- The visible shell of a toy dinosaur's right arm, which is rigid and bent at the elbow.
- Datum: shoulder axis on the arm's seam plane; x rearward, z up.
- An inner shell closes the arm at the seam. The torso begins 5 mm beyond it, with a 3.3 mm screw hole 15 mm deep on the shoulder axis.
- Elbow trim: a disc of 43 mm diameter centred at (−13, −68). Its two hooks are 8 mm wide and catch 3.1 mm below its seat.
- Hand: a tenon, 9 mm to each side of the seam, enters at x −68 and ends at x −43, between z −54 and −31. On each face of the wrist's end wall it has a flange 2.7 mm thick, 12 mm to each side of the seam, between z −54 and −33.
- The hand may be pulled forward with 90 N.
- Indoor use, winter storage at −10 °C.
- Yearly need: 30,000.

This shell is the arm's face, so it carries the relief and as few screw heads as possible. Two bosses take 2.9 mm screws from the inner shell, and only the shoulder screw enters from outside. Its head sits in a 9 mm well, 19 mm out from the seam. A 38 mm screw then leaves 38 − 19 − 5 = 14 mm in the torso's hole. A sleeve round the screw runs down to the seam, so tightening it doesn't crush the hollow arm.

At the elbow a raised ring surrounds a 43.6 mm recess with two slots for the disc's hooks. The floor is 3 mm thick, which leaves the disc 0.1 mm of play. At 2.5 mm, like the rest of the shell, it would have 0.6 mm and rattle. The extra 0.5 mm is on the floor's underside, so the disc's seat stays where it is.

The wrist's end wall has a window for the tenon, and an inner rib supports the tenon's end. The hand's inner flange overlaps the wall by about 2.5 mm on each side of the window and takes the pull. Each side carries 45 N about 4 mm from the shell's face, which bends the wall to 45 × 4 × 6 / (21 × 2.5²) = 8 N/mm²; PP yields at 20 or more. The material is impact-grade PP, injection moulded.

The model, in CadQuery:

```python
"""Arm right outer.

Drawn from the toy's origin, with x rearward and y up: the shoulder axis is at (306, 234) and the seam at z = 0.
The shell is built toward +z and mirrored at the end, so its outside faces -z.
"""

import math
import cadquery as cq

WALL = 2.5
DRAFT, EDGE, PLAY = 2.5, 1.2, 0.3
LINE_W, LINE_DEEP = 1.6, 0.6  # the panel lines in the armour
BIG_BOSS, BIG_WELL, BIG_FLOOR, BIG_CLEAR = 8.0, 9.0, 3.0, 4.6
SMALL_PILOT, SMALL_BOSS = 2.2, 5.8
DISC_D = 43
DISC_FLOOR = 3  # the disc's hooks catch 3.1 below its seat
SOCKET_RIM = 4.2
HOOK_W = 8
ELBOW_HOOKS = 95
SHOULDER, SHOULDER_TOP, ELBOW, ELBOW_SEAT = (306, 234), 22.5, (293, 166), 18
UPPER_ARM = ((307, 267), (286, 256), (274, 228), (273, 192), (285, 160), (312, 158), (325, 188), (335, 234), (328, 257))
WRIST, WRIST_Z = 238, (180, 203)
FOREARM = ((WRIST, 210, 9), (WRIST, 202, 17), (WRIST, 180, 17), (WRIST, 173, 9), (284, 203, 10), (284, 193, 18), (278, 163, 18), (276, 154, 10))
FOREARM_LINE = ((241, 184), (259, 177), (263, 171))
ARM_FIXES = ((271, 186), ELBOW)
FLOOR, SKY, FAR = -7, 400, 1500
SHOULDER_HEAD = 19
TENON_HALF, TENON_END = 9, WRIST + 25  # the tenon's end lies between a rib and the forearm's roof


def tan(angle):
    return math.tan(math.radians(angle))


def polar(radius, angle, about=(0, 0)):
    return about[0] + radius * math.cos(math.radians(angle)), about[1] + radius * math.sin(math.radians(angle))


def dot(a, b):
    return a[0] * b[0] + a[1] * b[1] + a[2] * b[2]


def minus(a, b):
    return a[0] - b[0], a[1] - b[1], a[2] - b[2]


def cross(a, b):
    return a[1] * b[2] - a[2] * b[1], a[2] * b[0] - a[0] * b[2], a[0] * b[1] - a[1] * b[0]


def unit(a):
    length = math.sqrt(dot(a, a))
    return a[0] / length, a[1] / length, a[2] / length


def pairs(items):
    return [(a, b) for k, a in enumerate(items) for b in items[k + 1:]]


def solid_of(loops):
    faces = [cq.Face.makeFromWires(cq.Wire.makePolygon(loop, close=True)) for loop in loops]
    return cq.Solid.makeSolid(cq.Shell.makeShell(faces))


def trimmed(planes):
    """The face that is left of each plane (normal, distance) when all the others have trimmed it."""
    loops = {}
    for n, d in planes:
        u = unit(cross(n, (1, 0, 0) if abs(n[0]) < 0.8 else (0, 1, 0)))
        v = cross(n, u)
        loop = [tuple(n[k] * d + 2 * FAR * (a * u[k] + b * v[k]) for k in range(3)) for a, b in ((1, 1), (-1, 1), (-1, -1), (1, -1))]
        for m, e in planes:
            if (m, e) != (n, d):
                kept = []
                for p, q in zip(loop, loop[1:] + loop[:1]):
                    s, t = dot(m, p) - e, dot(m, q) - e
                    kept += [p] * (s <= 0)
                    if s * t < 0:
                        kept.append(tuple(a + (b - a) * s / (s - t) for a, b in zip(p, q)))
                loop = kept
        loop = [p for p, q in zip(loop, loop[1:] + loop[:1]) if math.dist(p, q) > 1e-7]
        if len(loop) > 2:
            loops[n, d] = loop
    return loops


def facet_planes(corners):
    """The facets that span the corners, and drafted sides that fall from their outline."""
    normals = []
    for k, a in enumerate(corners):
        for b, c in pairs(corners[k + 1:]):
            across = cross(minus(b, a), minus(c, a))
            if abs(across[2]) > 1e-6:
                n = unit(across if across[2] > 0 else (-across[0], -across[1], -across[2]))
                if n[2] > 1.5 * tan(DRAFT) and all(dot(n, minus(p, a)) < 1e-6 for p in corners):
                    normals.append((-math.sqrt(dot(across, across)), n))
    normals = [n for _, n in sorted(normals)]
    for a, b in pairs(corners):
        for way in (1, -1) * (a[:2] != b[:2]):
            out = unit((way * (b[1] - a[1]), way * (a[0] - b[0]), 0))
            if all(dot(out, minus(p, a)) < 1e-6 for p in corners):
                normals.append(unit((out[0], out[1], tan(DRAFT))))
    kept = []
    for n in normals:
        if all(dot(n, m) < math.cos(math.radians(4)) for m in kept):
            kept.append(n)
    return [(n, max(dot(n, p) for p in corners)) for n in kept]


def facets(corners, wall=0):
    """An armour block: flat facets over its corners, drafted sides down to the floor, and its outer edges broken."""
    planes = [(n, d - wall) for n, d in facet_planes(corners)]
    base = [((0, 0, -1), -FLOOR)]
    if wall <= 0:
        loops = trimmed(planes + base)
        for a, b in pairs([p for p in planes if p in loops]):
            shared = [p for p in loops[a] if abs(dot(b[0], p) - b[1]) < 1e-6]
            if len(shared) == 2 and math.dist(*shared) > 4 * EDGE and dot(a[0], b[0]) < math.cos(math.radians(24)):
                n = unit(tuple(u + v for u, v in zip(a[0], b[0])))
                planes.append((n, dot(n, shared[0]) - EDGE * math.sqrt(1 - dot(n, a[0]) ** 2)))
    return solid_of(trimmed(planes + base).values())


def inset(outline, by):
    """An outline with its sides moved inward."""
    way = math.copysign(1, sum(p[0] * q[1] - q[0] * p[1] for p, q in zip(outline, [*outline[1:], outline[0]])))
    moved = []
    for o, p, q in zip([outline[-1], *outline], outline, [*outline[1:], outline[0]]):
        a, b = unit((o[1] - p[1], p[0] - o[0], 0)), unit((p[1] - q[1], q[0] - p[0], 0))
        moved.append(tuple(p[k] + way * by * (a[k] + b[k]) / (1 + dot(a, b)) for k in (0, 1)))
    return moved


def slab(outline, z0, z1, draft=0, wall=0):
    """An outline at z0, drawn to z1; with draft it narrows on the way."""
    rings = [[(*p, z) for p in inset(outline, wall + abs(z - z0) * tan(draft))] for z in (z0, z1)]
    sides = [[rings[0][k - 1], rings[0][k], rings[1][k], rings[1][k - 1]] for k in range(len(outline))]
    return solid_of([*rings, *sides])


def rect(x0, x1, y0, y1):
    return (x0, y0), (x1, y0), (x1, y1), (x0, y1)


def stroke(line, width):
    """The outline of a stroke along a broken line."""
    normals = [unit((a[1] - b[1], b[0] - a[0], 0)) for a, b in zip(line, line[1:])]
    mitres = [[(a[k] + b[k]) / (1 + dot(a, b)) * width / 2 for k in (0, 1)] for a, b in zip([normals[0], *normals], [*normals, normals[-1]])]
    return (*((p[0] + m[0], p[1] + m[1]) for p, m in zip(line, mitres)), *((p[0] - m[0], p[1] - m[1]) for p, m in zip(line[::-1], mitres[::-1])))


def post(at, d, z0, z1, draft=0):
    """A round boss, pin or hole, d across at z0; with draft it narrows toward z1."""
    plane = cq.Plane((*at, z0), (1, 0, 0), (0, 0, 1 if z1 > z0 else -1))
    length = abs(z1 - z0)
    if draft:
        solid = cq.Solid.makeCone(d / 2, d / 2 - length * tan(draft), length)
    else:
        solid = cq.Solid.makeCylinder(d / 2, length)
    return solid.moved(plane.location)


def dome(outline, apex, top, wall=0, full=2.4, flat=0.12):
    """A smooth cushion over a rounded outline, highest over its apex. full: 2 is an ellipse, more is squarer."""
    ring = cq.Edge.makeSpline([cq.Vector(*p) for p in outline], periodic=True)
    points = inset([ring.positionAt(k / 24).toTuple()[:2] for k in range(24)], wall)
    wires = []
    for k in range(9):
        turn = math.pi / 2 * k / 8
        reach = (abs(math.cos(turn)) ** full + math.sin(turn) ** full) ** (-1 / full)
        rise = math.sin(turn) * reach
        size = flat + (1 - flat) * (math.cos(turn) * reach * (1 - 0.07 * rise))
        z = FLOOR + (top - wall - FLOOR) * (0.97 * rise + 0.03 * k / 8)
        section = [cq.Vector(apex[0] + (x - apex[0]) * size, apex[1] + (y - apex[1]) * size, z) for x, y in points]
        wires.append(cq.Wire.assembleEdges([cq.Edge.makeSpline(section, periodic=True, parameters=list(range(25)))]))
    return cq.Solid.makeLoft(wires)


def height(shape, at):
    """How high a shape is over a point."""
    line = cq.Edge.makeLine(cq.Vector(*at, FLOOR - 1), cq.Vector(*at, SKY))
    return max(v.Z for v in line.intersect(shape).Vertices())


def group(*solids):
    return cq.Workplane().newObject(solids)


def screw_boss(room, at):
    """A boss that reaches from the wall to the seam, and its pilot hole."""
    roof = min(height(room, polar(SMALL_PILOT / 2, a, at)) for a in (10, 130, 250))
    return post(at, SMALL_BOSS, 0, roof + 25, -0.6), post(at, SMALL_PILOT + 0.1, -1, min(roof, 10.5 * SMALL_PILOT), 0.55)


def socket(at, d, seat, wall):
    """The raised ring round a disc, and the recess that the disc lies in."""
    return post(at, d + 2 * SOCKET_RIM - 2 * wall, seat + 4.5 - wall, FLOOR, -DRAFT), post(at, d + 2 * PLAY + 2 * wall, seat - wall, seat + 30, -1)


def hook_slots(at, d, seat, turn=0):
    return (
        cq.Workplane(origin=(0, 0, seat - 4))
        .circle((d + PLAY) / 2)
        .circle((d - 5.5) / 2)
        .extrude(5)
        .intersect(cq.Workplane(origin=(0, 0, seat - 5)).rect(2 * d, HOOK_W + 2 * PLAY).extrude(7))
        .rotate((0, 0, 0), (0, 0, 1), turn)
        .translate((*at, 0))
    )


def upper(wall):
    return dome(UPPER_ARM, (303, 222), 20, wall, 2.7, 0.3)


def arm_shape(wall):
    shape = cq.Workplane(obj=upper(wall))
    ring, recess = socket(ELBOW, DISC_D, ELBOW_SEAT - (DISC_FLOOR - WALL) * bool(wall), wall)  # the room ends lower under the disc
    if not wall:
        raised = upper(-0.9)
        for outline in (((270, 204), (288, 204), (292, 236), (270, 238)), rect(301, 307, 203, 217)):
            pad = cq.Workplane(origin=(0, 0, FLOOR + 2)).polyline(outline).close().extrude(40 - (FLOOR + 2))
            shape = shape.union(pad.intersect(raised))
    shape = shape.union(group(facets(FOREARM, wall), ring, post(SHOULDER, 25 - 2 * wall, SHOULDER_TOP - wall, 10, -8)))
    shape = shape.cut(recess)
    if not wall:
        groove = cq.Workplane(origin=(*SHOULDER, SHOULDER_TOP - 0.8)).circle(9).circle(7).extrude(8)
        line = cq.Workplane(origin=(0, 0, 8)).polyline(stroke(FOREARM_LINE, LINE_W)).close().extrude(22)
        shape = shape.cut(groove).cut(line.cut(facets(FOREARM, LINE_DEEP)))
    return shape


inside = arm_shape(WALL)
screws = [screw_boss(inside.val(), at) for at in ARM_FIXES]
stands = [boss for boss, _ in screws]
bores = [pilot for _, pilot in screws]

room = (
    inside
    .union(slab(rect(WRIST - 5, WRIST + 4, *WRIST_Z), TENON_HALF + 0.4, FLOOR, -0.6, -0.15))  # window for the hand's tenon
    .cut(group(
        *stands,
        post(SHOULDER, BIG_BOSS + 1.4, FLOOR - 1, 40, -0.6),
        slab(rect(TENON_END - 2.3, TENON_END - 0.7, 150, WRIST_Z[0] - 0.3), FLOOR - 1, 40, -0.55),
    ))
    .cut(post(SHOULDER, 13.5, SHOULDER_HEAD - BIG_FLOOR, 40, -0.6))
    .union(group(*bores))
)

# the core's side of a flat parting
below = cq.Workplane(origin=(0, 0, -SKY)).box(2 * FAR, 2 * FAR, SKY, centered=(True, True, False))

result = (
    arm_shape(0)
    .cut(below)
    .cut(room)
    .cut(post(SHOULDER, BIG_CLEAR, -0.5, 30, -0.55))
    .cut(post(SHOULDER, BIG_WELL, SHOULDER_HEAD, 30, -0.6))
    .cut(hook_slots(ELBOW, DISC_D, ELBOW_SEAT, ELBOW_HOOKS))
    .mirror("XY")
)
```
